Six push buttons on the back of a robot each release one brake, and an arm can drop when its brake opens. Design the guard that lets a fingertip press a button on purpose but keeps a palm, elbow or knee off.

The buttons stand in a row on a flat wall, 16 mm apart. Take the middle of the row as datum. Each has a 14 mm collar, and its cap stands 6 mm above the wall and moves 2 mm. Two blind M4 threads lie on the row's line at ±57 mm. A flat area of 140 × 45 mm is free round the row. The guard gets leaned on and washed with disinfectant. Yearly need: 1,000.

A plate with one long slot does this without a moving lid. It is 12 mm thick, so the caps lie 6 mm below its face: a finger goes in, while a palm or elbow rests on the plate.

The slot is 17 mm wide and 97 mm long, which leaves 1.5 mm round every collar, at the ends of the row too. One slot is simpler than six holes and can be rinsed out.

I cut it from 6061 aluminium by laser, 130 × 36 mm with 8 mm corners. The two 4.5 mm screw holes are drilled through a jig, and 6 mm of metal remains between each hole and the slot. Tumbling takes off the sharp edges that a finger would meet, and then the plate is painted.

CAD program (CadQuery, mm):

```python
"""Button guard."""

import cadquery as cq

CLEARANCE = {3: 3.4, 4: 4.5, 5: 5.5, 6: 6.6, 8: 9, 10: 11, 12: 13.5, 14: 15.5, 16: 18}
BUTTON_PITCH, BUTTON_ROW = 16, 5  # the row lies 5 above the middle of the circuit board behind the wall; the guard is drawn about the row itself
GUARD_LENGTH, GUARD_WIDTH, GUARD_THICK, GUARD_SLOT, GUARD_SCREWS = 130, 36, 12, 17, [(57, 0), (-57, 0)]  # the buttons lie 6 below its face

BUTTONS = [((k - 2.5) * BUTTON_PITCH, BUTTON_ROW) for k in range(6)]


def make_button_guard():
    """Only a fingertip reaches the brake buttons in its slot; a palm, elbow or knee stays on its face."""
    return (
        cq.Workplane("XY")
        .box(GUARD_LENGTH, GUARD_WIDTH, GUARD_THICK, centered=(True, True, False))
        .edges("|Z")
        .fillet(8)
        .faces(">Z")
        .workplane(origin=(0, 0, GUARD_THICK))
        .slot2D(BUTTONS[-1][0] - BUTTONS[0][0] + GUARD_SLOT, GUARD_SLOT)
        .cutThruAll()
        .pushPoints(GUARD_SCREWS)
        .hole(CLEARANCE[4])
    )


result = make_button_guard()
```
